A cross beam of 150 × 100 × 8 mm tube is welded to the thin wall of a track's side frame, and each of its upright webs needs backing inside the frame. Heights count from the ground: the beam lies from 215 to 315 mm, and the frame's top has its underside at 354, with a 10 mm inside radius at both upper corners. The inner faces of the walls are 184 mm apart. Below turns a roller whose flange reaches 201 mm. When one track pulls and the other is held, a web pushes or pulls on the wall with up to 34 kN. Production needs 1,200 a year.

Without backing, the beam's web would dent or draw out the frame wall. This plate stands in the web's plane and passes the force across to the far wall.

I make it 8 mm thick, like the web, so the two line up. It fills the frame from wall to wall and from height 205 to the top at 354. The lower edge then stands 10 mm below the beam, so the web's whole height is backed, and 4 mm above the highest point of the roller's flange. Over the 149 mm height, 34 kN makes 34,000 / (149 × 8) = 29 MPa.

Both upper corners are cut off by 14 mm, which clears the 10 mm folds. S355 plate, cut by laser, needs no further work before it is welded.

The model, in CadQuery:

```python
"""Rib."""

import cadquery as cq

FRAME_HALF = 100
FRAME_TOP = 362
WALL = 8
INSIDE, CEILING = FRAME_HALF - WALL, FRAME_TOP - WALL
RIB_BOTTOM = 205
RIB_CORNER = 14


def rib_outline():
    """Fills the frame's section above the rollers; Y is the height over the floor."""
    right = [(INSIDE, RIB_BOTTOM), (INSIDE, CEILING - RIB_CORNER), (INSIDE - RIB_CORNER, CEILING)]
    return cq.Workplane("XY").polyline(right + [(-x, y) for x, y in reversed(right)]).close()


result = rib_outline().extrude(WALL)
```
